Design the pivot bearing between a combat robot's wedge and its frame. The wedge rocks a few degrees as it follows the floor, and stays still while the frame swings through half a turn, a few times a minute.

The journal is a hard-anodised aluminium housing, 49.75 mm in diameter, standing out from the frame's side plate. The wedge's cheek is aluminium, 9.53 mm thick, with a 54.0 mm bore. Taking the plate's face as zero, the cheek's inner face lies at 2.6 mm, and 0.6 mm of that must remain as side play. The cheek must never rub on the plate.

In a wall ram one pivot carries 7.2 kN. There is grit and no regular greasing. Four a year.

Aluminium on aluminium would gall here, so the cheek gets a phosphor bronze bush, turned in one piece from bar. In the ram, 7.2 kN on 50 x 11.5 mm is 12.5 MPa, which bronze bears easily with such short movements.

The outside is 54.1 mm, a 0.1 mm press in the cheek. The bore is turned to 50.0 mm. Pressing may close it by up to 0.1 mm, which still leaves 0.15 mm on the journal for grit and for cheeks that are not quite in line.

A flange 2 mm thick and 61 mm across fills the gap to the side plate except for the 0.6 mm of play, so bronze takes the side rubbing. The body is as long as the cheek is thick. A chamfer at its end starts the press, and the bore is chamfered at both ends.

CAD program (CadQuery, mm):

```python
"""Wedge bush. z = 0 is the flange's rubbing face, 0.6 mm out from the side plate's face; z runs outward, through the cheek."""

import cadquery as cq

LEAD_IN = 0.5
HOUSING_D = 50
CHEEK_T = 9.53
BUSH_D, BUSH_PRESS, BUSH_FLANGE_D, BUSH_FLANGE_T = 54, 0.1, 61, 2

r0, r1, end = HOUSING_D / 2, (BUSH_D + BUSH_PRESS) / 2, BUSH_FLANGE_T + CHEEK_T

# The section of a round piece, from (radius, z) corners.
bush = (
    cq.Workplane("XZ")
    .polyline([
        (r0 + LEAD_IN, 0), (BUSH_FLANGE_D / 2, 0), (BUSH_FLANGE_D / 2, BUSH_FLANGE_T), (r1, BUSH_FLANGE_T), (r1, end - 1), (r1 - LEAD_IN, end),
        (r0 + LEAD_IN, end), (r0, end - LEAD_IN), (r0, LEAD_IN)])
    .close()
    .revolve(360, (0, 0, 0), (0, 1, 0))
)

result = bush
```
